A transport robot's screen mast slips over a steel post and is held by two M8 x 16 screws from behind; this part gives those screws their thread inside the post. The post is a rectangular tube, 42 mm wide and 32 mm deep inside, with 4 mm walls and an open top. The screws pass the mast's 3 mm wall and then the post's rear wall, on its centreline, 20 and 102 mm below the top. Someone leaning on the screen puts up to 1.2 kN on one screw. Cables run up the tube and need 20 mm of its depth. Nobody can reach inside once the mast is on. 500 are needed a year, for indoor use.

The threads must stay put without a spanner, and the tube's 4 mm wall is thin for M8. One bar behind the wall serves both screws. It is laser-cut from 8 mm S235, which welds to the post and gives 6.4 turns of thread. The screws have 9 mm left after the two walls, so they fill the thread.

The bar is 20 mm wide, so it lies on the flat of the wall, clear of the tube's corners. It leaves 24 mm of depth for the cables. It is 117 mm long: its upper end is flush with the post's top, where a torch can reach it, and its lower end passes the second hole by 15 mm. The M8 holes, 82 mm apart, are tapped through the post after welding, so they line up with the holes in its wall.

The part in OpenSCAD (millimetres):

```openscad
// Mast nut bar. It lies in the post, behind the mast's two screws.
//
// Drawn in its place in the robot: x runs forward from the robot's middle, z up from the floor. The post's top is at z = 345.

$fn = 96;

MAST_X = 400;
MAST_D = 48;
MAST_WALL = 3;
MAST_SCREW_Z = [243, 325];
POST = [40, 50, 4, 8];
POST_TOP = 345;
POST_X = MAST_X - MAST_D / 2 + MAST_WALL + POST[0] / 2;
LINK_T = 8;
eps = 0.01;

module rounded(w, h, r, at = [0, 0]) {
    translate(at)
        offset(r = r)
            offset(delta = -r)
                square([w, h], center = true);
}

wall = POST_X - POST[0] / 2 + POST[2];
foot = MAST_SCREW_Z[0] - 15;

translate([wall, 0, 0])
    rotate([90, 0, 90])
        difference() {
            linear_extrude(height = LINK_T)
                rounded(20, POST_TOP - foot, 2, [0, (POST_TOP + foot) / 2]);
            for (z = MAST_SCREW_Z)
                translate([0, z, -eps])
                    cylinder(d = 8, h = LINK_T + 2 * eps);
        }
```
